A stereo camera looks out of an underwater housing through this window. Both lenses, 120 mm apart, need the same view; what the water bends is corrected by calibration. Depth is 40 m.

It closes a flange with a 180 mm bore and a 215.7 mm outside diameter. A face O-ring lies in the flange, just inside a circle of twelve M3 threads, 209.1 mm in diameter, the first at 15 degrees.

Each screw tightens on a steel sleeve that stands on the flange: 4.8 mm in diameter, 14.3 mm long under a 9 mm head. A soft washer, 9 mm across and 3 mm thick, goes under that head and should be squeezed by 0.7 mm.

A support around it leaves a 220 mm opening. Two a year; sheet thickness varies from batch to batch.

Two separate lenses rule out a dome, so this is a flat disc of clear acrylic, 218 mm in diameter, routed from sheet at least 19.05 mm thick.

Thickness comes from pressure. A disc resting freely on the bore's edge bears 1.26 × 0.39 × (90.5 / 19.05)² = 11 MPa. The clamped rim relieves it, to an estimated value just under the long-term 10 MPa. A pressure test must confirm that. A thin batch has no such margin: at 18 mm the stress is (19.05 / 18)² = 1.12 times as high, which takes even the clamped disc over 10 MPa. So 19.05 mm is the least thickness, and each sheet is measured before routing. If a batch runs thinner, the disc is routed from 25 mm sheet instead, and the spot faces below are just cut deeper.

The sleeve and washer decide the height under each screw: 14.3 - 3 + 0.7 = 12 mm. So each hole has a spot face that leaves exactly 12 mm, measured from the sealing side. The sheet's real thickness then doesn't change the clamping.

The spot faces are 10.5 mm wide for the 9 mm washers, and run out through the rim, since the screws stand close to it. The holes are 5.3 mm, free of the sleeves, so no screw presses on the acrylic directly.

CAD program (OpenSCAD, mm):

```openscad
// Window.

$fn = 96;

HULL_FLANGE_CIRCLE = 209.1;
HULL_FLANGE_SCREWS = 12;
HULL_FLANGE_FIRST = 15;
WINDOW_D = 218;
WINDOW_T = 19.05;  // the least thickness: at the rated depth it bears under 10 MPa, and its O-ring keeps 20 % of squeeze
WINDOW_SEAT = 12;  // spot faces, which leave this thickness under each screw whatever the sheet's
WINDOW_SEAT_W = 10.5;
LIMITER_HOLE = 5.3;
eps = 0.1;

module cap_screws() {
    for (k = [0 : HULL_FLANGE_SCREWS - 1])
        rotate([0, 0, HULL_FLANGE_FIRST + 360 * k / HULL_FLANGE_SCREWS])
            translate([HULL_FLANGE_CIRCLE / 2, 0, 0])
                children();
}

// A slot that starts round the screw and runs out through the rim
module spot_face() {
    linear_extrude(WINDOW_T)
        hull() {
            circle(d = WINDOW_SEAT_W);
            translate([WINDOW_SEAT_W, 0]) circle(d = WINDOW_SEAT_W);
        }
}

difference() {
    cylinder(d = WINDOW_D, h = WINDOW_T, $fn = 360);
    cap_screws() {
        translate([0, 0, -eps]) cylinder(d = LIMITER_HOLE, h = WINDOW_T + 2 * eps);
        translate([0, 0, WINDOW_SEAT]) spot_face();
    }
}
```
